A thumb carriage slides on a toothed arch, and two identical latches, turned half round from each other, hold it, one for each direction. Design that latch, so that a single fingertip push frees the carriage and moves it the same way. Origin: the arch's centre, Z out through the carriage, X along the arch. The latch turns on a 2.5 mm pin at Z 37.5 and has a lane 3 mm wide to one side of the middle, with its roof at Z 40.3. The arch's tooth gaps are 3 degrees apart and 0.9 mm deep from radius 35, with 15-degree flanks and round roots of 0.52 mm. Held load is 1.25 kN along the arch. A coil spring, 2.7 mm across, presses down at X -6.1, Z 36.5. Past X 9.8, turning skirts leave only 1.4 mm each side of the middle. It is used with wet hands, and 800 are needed a year.

For one push to do both jobs, the finger pad and the tooth must lie on opposite sides of the pin. Pressing the pad at +X lifts the nose at -X, and the same push then drives the carriage toward -X.

The nose stands 10.5 degrees from the middle. With the 15-degree flank, the arch's push runs just under the pin, so load seats the nose. From the other direction it rides over the teeth against its spring.

The arm is 2.8 mm thick, to fill its lane. The nose then bears 1,250 N on at most 2.5 mm², or at least 500 MPa, which asks for stainless 420 at 50 HRC. It is milled, hardened and passivated.

Outside the carriage the arm steps to the middle and becomes a stem 2.4 mm wide, which clears the skirts. It ends in a curved pad about 15 x 4.6 mm and 1.6 mm thick, with rounded edges for the finger. A hump on the arm meets the lane's roof after 10 degrees.

CAD program (OpenSCAD, mm):

```openscad
// Paddle. The paddle lies toward +X, its pawl toward -X.

$fn = 96;

PIN_PLAY = 0.05;
ROOT_R = 0.52;  // round floors of the arch's tooth gaps
ARCH_OUT = 35.0;
RACK_FLANK = 15;
RACK_DEPTH = 0.9;
PAWL_AT = 10.5;
LANE_ROOF = 40.3;
PADDLE_PIN = 37.5;
PADDLE_HUB = 2.2;
PADDLE_RANGE = 10;
ARM_Y = [0.1, 2.9];
PADDLE_DOWEL = [2.5, 12];  // spans the lane, and takes the whole thrust of the pawl that holds
PADDLE_R = 17.2;
PADDLE_W = 4.6;
PADDLE_SPAN = 18;
ARM_END = 9.1;  // outside the slider the arm steps to the middle, between the dome's skirts
STEM_Y = 1.2;
STEM_R = 1.0;
PADDLE_SPRING_X = 6.1;
PADDLE_SPRING_Z = 36.5;
PAWL_END = -7.6;
PLATE_T = 1.6;
PLATE_FILLET = 0.5;

function polar(radius, angle) = radius * [cos(angle), sin(angle)];

// A point of the side view, turned about the origin so that +X dips toward -Z.
function flexed(point, angle) =
    [point[0] * cos(angle) + point[1] * sin(angle), point[1] * cos(angle) - point[0] * sin(angle)];

pin = [0, PADDLE_PIN];
knee = [9.0, 39.1];
tip = [19.6, 35.1];
hump = pin + flexed([-3.4, LANE_ROOF - PADDLE_PIN - 0.02], -PADDLE_RANGE);  // meets the lane's roof when pressed
slope = atan2(knee[1] - tip[1], tip[0] - knee[0]);

// Extrudes a side view from y = -from to y = -to.
module side(from, to) {
    translate([0, -from, 0])
        rotate([90, 0, 0])
            linear_extrude(height = to - from)
                children();
}

// Two circles and the tangents between them.
module taper(a, ra, b, rb) {
    hull() {
        translate(a) circle(r = ra);
        translate(b) circle(r = rb);
    }
}

// A vee about the radius at that angle, with a round tip: the nose that stands in a tooth gap.
module notch(apex, angle, flank, length, radius) {
    rotate(angle)
        translate([apex, 0])
            hull() {
                translate([radius / sin(flank), 0]) circle(r = radius);
                polygon([
                    polar(radius / tan(flank), -flank),
                    polar(length / cos(flank), -flank),
                    polar(length / cos(flank), flank),
                    polar(radius / tan(flank), flank)
                ]);
            }
}

// The nose that stands in a gap of the arch's teeth.
module rack_nose(angle, height, play) {
    under = (ROOT_R - play) / sin(RACK_FLANK) - ROOT_R;
    notch(ARCH_OUT - RACK_DEPTH - under, angle, RACK_FLANK, under + height, ROOT_R - play);
}

module cross_hole(point, diameter) {
    translate([point[0], 0, point[1]])
        rotate([90, 0, 0])
            cylinder(d = diameter, h = 30, center = true);
}

module plate_section() {
    offset(r = PLATE_FILLET)
        square([PADDLE_W - 2 * PLATE_FILLET, PLATE_T - 2 * PLATE_FILLET], center = true);
}

// An arched slot with rounded rims, its middle line PADDLE_R about the origin.
module plate() {
    rotate([0, 0, -PADDLE_SPAN])
        rotate_extrude(angle = 2 * PADDLE_SPAN, $fn = 360)
            translate([PADDLE_R, 0])
                plate_section($fn = 96);
    for (end = [-PADDLE_SPAN, PADDLE_SPAN])
        rotate([0, 0, end])
            translate([PADDLE_R, 0, 0])
                rotate_extrude()
                    intersection() {
                        plate_section();
                        translate([0, -PLATE_T]) square([PADDLE_W, 2 * PLATE_T]);
                    }
}

difference() {
    union() {
        side(ARM_Y[0], ARM_Y[1]) {
            polygon([
                hump,
                [0, PADDLE_PIN + PADDLE_HUB],
                [ARM_END, knee[1] + STEM_R + 0.05],
                [ARM_END, knee[1] - STEM_R - 0.15],
                [0, PADDLE_PIN - PADDLE_HUB],
                [-5.4, 34.75],
                [PAWL_END, 34.45],
                [PAWL_END, PADDLE_SPRING_Z],
                [1.6 - PADDLE_SPRING_X, PADDLE_SPRING_Z],
                [hump[0], PADDLE_SPRING_Z + 0.9]
            ]);
            rack_nose(90 + PAWL_AT, RACK_DEPTH + 0.6, play = 0.025);
        }
        side(-STEM_Y, STEM_Y)
            taper(knee, STEM_R, knee + polar(8.05, -slope), 0.75);
        translate([knee[0], 0, knee[1]])
            rotate([0, slope, 0])
                translate([-7.95, 0, 0])
                    plate();
    }
    cross_hole(pin, PADDLE_DOWEL[0] + PIN_PLAY);
}
```
